Two linear rails have to lie straight on a welded boom that is bowed by up to 1 mm. Each rail's aluminium base and the steel strip below it are both 55 mm wide. M6 screws hold the base down in pairs, 35 mm apart across the rail and 200 mm apart along it, eight pairs to a rail.

I want a packing piece for each pair, so 16 a machine and 400 a year. The fitter measures the gap and picks the height there, anything from 0.1 to 1 mm. A carriage block loads a pair with up to 620 N, on top of the screws' clamping. The holes in the strip are drilled by hand from the rail, and the place gets splashed.

The thickness must stay true under clamping and splashes, so a coating is out. I take stainless 304 shim sheet and laser-cut it; the same outline serves every thickness from 0.1 to 1 mm, and 0.5 is the nominal one.

It is as wide as the rail's base, 55 mm, so the base can't rock. Along the rail it is 40 mm long, which supports the metal around both screws. Two 8 mm holes, 35 apart, leave 1 mm around an M6 screw for hand-drilled threads. About 2100 mm² remains, and 620 N on that is 0.3 MPa. The corners have a 2 mm radius and the edges are tumbled, because a burr would add to the thickness.

The model, in CadQuery:

```python
"""Rail shim."""

import cadquery as cq

STRIP_W = 55
RAIL_SHIM_L, RAIL_SHIM_T = 40, 0.5  # chosen from 0.1 to 1 at each pair of screws, so that the rails lie straight on the welded boom
RAIL_YS = (-35 / 2, 35 / 2)

shim = (
    cq.Workplane("XY")
    .box(RAIL_SHIM_L, STRIP_W, RAIL_SHIM_T, centered=(True, True, False))
    .edges("|Z")
    .fillet(2)
    .cut(
        cq.Workplane("XY")
        .pushPoints([(0, y) for y in RAIL_YS])
        .circle(8 / 2)
        .extrude(RAIL_SHIM_T)
    )
)

result = shim
```
